A flat laser scanner looks out of a slot in a vehicle's front bumper, and its beam turns full circle. Behind it the beam would strike the slot's lining and come back as false echoes. Design a screen that stops it there.

Datum is the scanner's upright axis. Its housing has a radius of 31 mm. The slot's floor and roof are flat, level and 41 mm apart, and the screen is held by these two alone. Its front face stands 34 mm behind the axis. The slot's back wall stands 133 mm behind the axis and, with the skin at the slot's ends, reaches 397 mm to each side, which is atan(397/133) = 71.5 degrees. The screen therefore has to cover at least 143 degrees to the rear and leave at least 200 degrees free ahead. It bears no load but its own shaking, and sees rain, dust and sun. One per vehicle, 100 a year.

Only the width is open. At 34 mm behind the axis a half width of 80 mm would cover atan(80/34) = 67 degrees on each side, 134 in all. That is 9 less than asked: the screen's shadow on the back wall would end 133 x 80/34 = 313 mm from the middle, and on each side the beam would still strike the outer 84 mm and come back as a false echo. The screen is therefore 210 mm wide. It covers atan(105/34) = 72 degrees on each side, 144 in all, and 216 degrees stay free ahead. It is a plain rectangle of 210 x 41 mm, which fills the slot from floor to roof so that no beam passes over or under it.

It clears the scanner's housing by 3 mm. Its long edges are 3 mm thick, enough for a line of adhesive on floor and roof, and it needs no screws.

Black ASA absorbs much of the light and keeps its colour outdoors without paint. It is laser-cut from sheet and has no folds. Some light will still return from so near, straight behind the scanner, so a test must show that this constant short echo can be masked.

CAD program (CadQuery, mm):

```python
"""Scanner shade. Swallows the beam behind the scanner.

x runs across the vehicle, y up and z forward. The origin is the middle of the back face, 37 mm behind the scanner's axis.
"""

import cadquery as cq

SLOT_LOW = 236
SLOT_TOP = 277
LINER_T = 3
SHADE_W = 210

result = cq.Workplane("XY").rect(SHADE_W, SLOT_TOP - SLOT_LOW).extrude(LINER_T)
```
